When a knife gate valve is open, an inductive M12 switch must report it. The switch needs a target that travels with the clevis between piston rod and blade. Heights are from the clevis pin, depths from the blade's mid-plane toward the rear.

- Clevis: flat rear face at depth 10.5 mm, 21 mm wide. An M8 thread on the pin axis stands 12 mm out of it, for a self-locking nut 13 mm across flats and 9.2 mm thick.
- Switch: looks forward through a plate whose inner face is at depth 38. With the valve open, its axis is 20.3 mm below the pin, on the centre line.
- Valve shut: the gland's top is 17 mm below the pin and reaches to depth 18.
- Valve open: two posts, 32 mm apart, stand beside the centre line, behind depth 14 mm and from 4 mm below the pin upward.
- Travel 110 mm, 20 strokes a day, hosed down.
- Yearly need: 1,500.

The switch looks well below the pin, yet with the valve shut the gland is in the way there. So the flag steps outward before it hangs down. Its lower leg has its inner face at depth 26.5 mm, 8.5 mm behind the gland, and the step passes 6 mm above the gland's top.

The outer face is at depth 28, leaving 10 mm to the plate for the switch's nose. The flat target is 18 mm wide and 16.5 mm high, so it covers the whole 12 mm switch face.

It is 1.5 mm DC01, laser cut with two bends, which needs no press tool. Inductive switches have their full range on mild steel. Zinc plating protects it from hosing.

The clevis nut clamps the upper leg through a 9 mm hole, so no extra fastener is needed, and 1.5 mm fits in the 2.8 mm of thread left by the nut. The step lies 2 mm below the nut's corners. With the valve open it stays 5.5 mm below the posts.

The model, in build123d:

```python
"""Switch flag. The target of the open switch, about the clevis pin. It hangs behind the gland, and stands in front of the switch when the valve is open."""

from build123d import *

PLATE_CORNER = 3
CLEVIS_AF = 21
FLAG_W, FLAG_T, FLAG_STEP, FLAG_END, FLAG_Y = 18, 1.5, 9.5, 29, 28  # step and end are below the pin
CLEAR = {8: 9, 10: 11}


def flag_bends():
    """The corners of the flag's middle surface: y, and z from the pin."""
    near, far, step = (CLEVIS_AF + FLAG_T) / 2, FLAG_Y - FLAG_T / 2, -FLAG_STEP - FLAG_T / 2
    return (near, FLAG_W / 2), (near, step), (far, step), (far, -FLAG_END)


with BuildPart() as flag:
    with BuildSketch(Plane.YZ):
        with BuildLine():
            FilletPolyline(*flag_bends(), radius=1.5 * FLAG_T)
        trace(line_width=FLAG_T)
    extrude(amount=FLAG_W / 2, both=True)
    fillet(flag.edges().filter_by(Axis.Y).group_by(Axis.Z)[0] + flag.edges().filter_by(Axis.Y).group_by(Axis.Z)[-1], PLATE_CORNER)
    with Locations(Plane.XZ):
        Hole(CLEAR[8] / 2)

result = flag.part
```
